User-side half of a handheld, battery-powered tester's case; 2,000 a year. Datum: centre of the seam, y up, z toward the user.

- Rear half: outline 209 × 148 mm; M3 screws at (±91, ±64), their tubes ending at z = 8.
- Display: board front at z = 19.85, M3 screws at (±87.3, ±50.8). Glass front at z = 24.85, image 154 × 86, gasket squeezed to 1.35.
- Chassis: front at z = 12.9; M3 screws at (−95, 34), (−95, −42), (−20, −64), (64, −64), (95, 1.5), (72, 62).
- Connector panel: 160 × 42 × 2.4, outer face at y = 71.1, centred on the seam.
- Strap pins: 3 × 36 along z, centred on the seam at (±112, ±64). Each takes 150 N from webbing needing 21 mm.
- Rubber moulded over it: side rails, corners, and inlays 118 × 14 at y = 61 and 136 × 13 at y = −60.5, fed from behind.

Expect dust, 1 m falls and a battery fault: it must not feed a flame.

PC-ABS V0 is tough and self-extinguishing, and 2,000 a year carries an injection mould. Walls are 2.5 mm with 1° draft, thinning to 1.3 mm behind the inlays, and the face lies 30 mm from the seam.

The gasket seat is at z = 26.2, which is the glass plus 1.35 mm. The window opens 155 × 87 mm, with a bevel so that its edge doesn't hide the image. Bosses rise to each neighbour's height. Their tapered 4 mm holes take hot-set M3 inserts, because machine screws need a metal thread.

An inner tongue, 2 mm high and 1.1 mm thick, laps the seam against dust. The panel drops into a slot that opens to the seam, so the mould needs no slide there.

Strap lugs start 10.5 mm from the seam, leaving half the webbing's room. Each grips its pin over 7.5 mm in a 2.97 mm hole. Half of 150 N there gives a mean of 75 / (3 × 7.5) = 3.3 MPa. The webbing pulls about 9 mm from the middle of that grip, which adds up to 6 × 75 × 9 / (3 × 7.5²) = 24 MPa at the lug's edge. That makes 27 MPa, about half of PC-ABS's yield of some 55 MPa. Recesses 1.2 mm deep take the inlays, and 3.6 mm holes let rubber through from behind.

CAD program (FreeCAD, mm):

```python
"""Front shell."""

from math import atan, degrees, radians, tan

import FreeCAD as App
import Part
from FreeCAD import Vector

CASE_W, CASE_H, CASE_R = 209, 148, 6
HALF = 30  # seam to face
WALL, DRAFT = 2.5, 1
FLOOR = HALF - WALL
FACE_W, CREASE, SLOPE = 192, 63.5, 33  # the flat face, and the angle of its upper and lower chamfers
WINDOW_W, WINDOW_H, BEVEL = 155, 87, 5
LEDGE = 26.2  # gasket seat behind the window
INLAYS = [(118, 14, 61), (136, 13, -60.5)]  # width, height, middle
INLAY_DEEP, INLAY_RIM = 1.2, 2
LAP_HIGH, LAP_THICK = 2, 1.1  # lapped seam
CASE_SCREWS = [(x, y) for x in (-91, 91) for y in (-64, 64)]
BOSS_D, CASE_BOSS = 8, 8  # diameter, and where the two halves' bosses meet
INSERT_D = 4
CHANNEL_Y, FEEDS = 56.5, (-98.5, -45, 0, 45, 98.5)  # the inlays are fed from behind
PIN_X, PIN_Y, PIN_D, PIN_L = 112, 64, 3, 36
PIN_PRESS = 0.03  # tight in the front shell
PINS = [(x, y) for x in (-PIN_X, PIN_X) for y in (-PIN_Y, PIN_Y)]
GAP, LUG_TOP = 10.5, 21  # half the room for webbing between the two halves' lugs; the lugs' top
PANEL_L = 160
PANEL_W = 42
PANEL_T = 2.4
GLASS = (165, 100, 5)
DISPLAY_SCREWS = [(x, y) for x in (-87.3, 87.3) for y in (-50.8, 50.8)]
GASKET_SQUEEZED = 1.35
DISPLAY_Z = GLASS[2] + GASKET_SQUEEZED - LEDGE
CHASSIS_Z = -12.9
CHASSIS_SCREWS = [(95, 34), (95, -42), (20, -64), (-64, -64), (-95, 1.5), (-72, 62)]  # as seen from behind, like CHASSIS_Z and DISPLAY_Z: x and z change sign in this shell
UP = Vector(0, 0, 1)


def outline(w, h, z, r=0):
    """A centred rectangle at height z, its corners rounded if r is given."""
    x, y = w / 2, h / 2
    if not r:
        return Part.makePolygon([Vector(-x, -y, z), Vector(x, -y, z), Vector(x, y, z), Vector(-x, y, z), Vector(-x, -y, z)])
    a, b = x - r, y - r
    return Part.Wire([
        Part.makeCircle(r, Vector(a, b, z), UP, 0, 90),
        Part.makeLine(Vector(a, y, z), Vector(-a, y, z)),
        Part.makeCircle(r, Vector(-a, b, z), UP, 90, 180),
        Part.makeLine(Vector(-x, b, z), Vector(-x, -b, z)),
        Part.makeCircle(r, Vector(-a, -b, z), UP, 180, 270),
        Part.makeLine(Vector(-a, -y, z), Vector(a, -y, z)),
        Part.makeCircle(r, Vector(a, -b, z), UP, 270, 360),
        Part.makeLine(Vector(x, -b, z), Vector(x, b, z)),
    ])


def pad(w, h, root, tip, r=0, draft=DRAFT, x=0, y=0):
    """A drafted block: w x h at height root, narrowing toward height tip."""
    inward = abs(tip - root) * tan(radians(draft))
    wires = [outline(w, h, root, r), outline(w - 2 * inward, h - 2 * inward, tip, r - inward if r else 0)]
    return Part.makeLoft(wires, True, True).translated(Vector(x, y, 0))


def post(d, root, tip, draft=DRAFT, x=0, y=0):
    """A drafted round: d across at height root, narrowing toward height tip."""
    high = abs(tip - root)
    return Part.makeCone(d / 2, d / 2 - high * tan(radians(draft)), high, Vector(x, y, root), Vector(0, 0, 1 if tip > root else -1))


def hull(inset=0):
    """The chamfered form of a half case; with an inset, the room inside it."""
    high = HALF - inset
    shape = pad(CASE_W - 2 * inset, CASE_H - 2 * inset, 0, high, CASE_R - inset)
    for edge, angle, turn in ((CREASE, SLOPE, 0), (FACE_W / 2, 45, 90)):
        edge -= inset * tan(radians(angle / 2))
        foot = edge + (high + 1) / tan(radians(angle))
        profile = [(-foot, -1), (foot, -1), (edge, high), (-edge, high), (-foot, -1)]
        face = Part.Face(Part.makePolygon([Vector(-CASE_W, u, z) for u, z in profile]))
        prism = face.extrude(Vector(2 * CASE_W, 0, 0))
        shape = shape.common(prism.rotated(Vector(0, 0, 0), UP, turn))
    return shape.removeSplitter()


def outside():
    """A half case, solid, with all that is shaped from its outer side."""
    lugs, pockets = [], []
    for x, y in PINS:  # strap lugs
        side = 1 if x > 0 else -1
        lugs.append(pad(17, 8, GAP, LUG_TOP, 3, x=x - side * 4.5, y=y))
        pockets.append(pad(3, 3, LUG_TOP, GAP, x=x - side * 5, y=y))
    shape = hull().fuse(lugs).removeSplitter().cut(pockets)
    # plinths that carry the inlays over the chamfers
    plinths = [pad(w + 2 * INLAY_RIM + 4, h + 2 * INLAY_RIM + 4, HALF - 6, HALF, 6, 18.5, y=y) for w, h, y in INLAYS]
    return shape.fuse(plinths).removeSplitter().cut(hollows())


def hollows():
    """Window and recesses."""
    deep = HALF - LEDGE - 0.8
    window = pad(WINDOW_W + 2 * BEVEL, WINDOW_H + 2 * BEVEL, HALF, HALF - deep, BEVEL + 1, degrees(atan(BEVEL / deep)))
    window = window.fuse(pad(WINDOW_W + 0.2, WINDOW_H + 0.2, HALF, LEDGE, 1)).removeSplitter()
    return Part.makeCompound([window] + [pad(w, h, HALF, HALF - INLAY_DEEP, 2.5, y=y) for w, h, y in INLAYS])


def lug_shadows():
    """The room under the strap lugs, where the wall leans inward."""
    return [pad(2 * (PIN_X - CASE_W / 2 + 0.5), 10, 0, GAP, x=x, y=y) for x, y in PINS]


def seam_ring():
    """The lap of the seam, on the inner half of the wall."""
    out = WALL - LAP_THICK
    high = Vector(0, 0, LAP_HIGH)
    outer = Part.Face(outline(CASE_W - 2 * out, CASE_H - 2 * out, -LAP_HIGH, CASE_R - out)).extrude(high)
    inner = Part.Face(outline(CASE_W - 2 * WALL, CASE_H - 2 * WALL, -LAP_HIGH, CASE_R - WALL)).extrude(high)
    gap = Part.makeBox(PANEL_L + 6, 10, LAP_HIGH, Vector(-(PANEL_L + 6) / 2, CASE_H / 2 - 5, -LAP_HIGH))
    return outer.cut(inner).cut(gap)


def half_case(room):
    """The wall, the slot and notch for the panel, the seats of the strap pins."""
    slot_y = CASE_H / 2 - WALL - 1.6
    ribs = [pad(1.7, 10, FLOOR, PANEL_W / 2 - 4, draft=0.6, x=x, y=slot_y - 1) for x in (-54, -27, 0, 27, 54)]
    ribs += [pad(6.4, 8, FLOOR, 0, draft=0.6, x=x, y=slot_y) for x in (-PANEL_L / 2, PANEL_L / 2)]
    shape = outside().cut(room.cut(ribs))
    shape = shape.cut(pad(PANEL_L + 1.2, PANEL_T + 1, 0, PANEL_W / 2 + 0.2, y=slot_y))
    shape = shape.cut(pad(PANEL_L - 3.4, 6, 0, PANEL_W / 2 - 2, y=slot_y + 3))
    shape = shape.cut(lug_shadows())
    return shape.cut([Part.makeCylinder((PIN_D - PIN_PRESS) / 2, PIN_L / 2, Vector(x, y, 0)) for x, y in PINS])


def insert_holes(points, mouth):
    """Tapered, so that the knurl of a hot insert melts into its wall; shorter by as much as a chamfer falls away above it."""
    r, fall = INSERT_D / 2, tan(radians(SLOPE))
    return [post(INSERT_D, mouth, FLOOR - max(0, abs(x) + r - FACE_W / 2, (abs(y) + r - CREASE) * fall), 0.6, x, y) for x, y in points]


def feed_holes():
    holes = Part.makeCompound([post(3.6, HALF, HALF - 9, x=x, y=s * CHANNEL_Y) for x in FEEDS for s in (-1, 1)])
    return holes.common(hull()).cut([hull(WALL), hollows()])


def make_front_shell():
    bosses = [(CASE_SCREWS, CASE_BOSS), ([(-x, y) for x, y in CHASSIS_SCREWS], -CHASSIS_Z), (DISPLAY_SCREWS, -DISPLAY_Z)]
    room = hull(WALL).fuse([pad(w + 3, h + 3, FLOOR - 6, FLOOR, 4, 18.5, y=y) for w, h, y in INLAYS]).removeSplitter()
    room = room.cut(pad(WINDOW_W + 9, WINDOW_H + 9, FLOOR, LEDGE, 2))  # gasket seat
    for points, top in bosses:
        room = room.cut([post(BOSS_D + 0.3, FLOOR, top, 0.6, x, y) for x, y in points])
    shell = half_case(room).fuse(seam_ring()).removeSplitter()
    shell = shell.cut(feed_holes())
    for points, top in bosses:
        shell = shell.cut(insert_holes(points, top))
    return shell.removeSplitter()


result = make_front_shell()
Part.show(result)
```
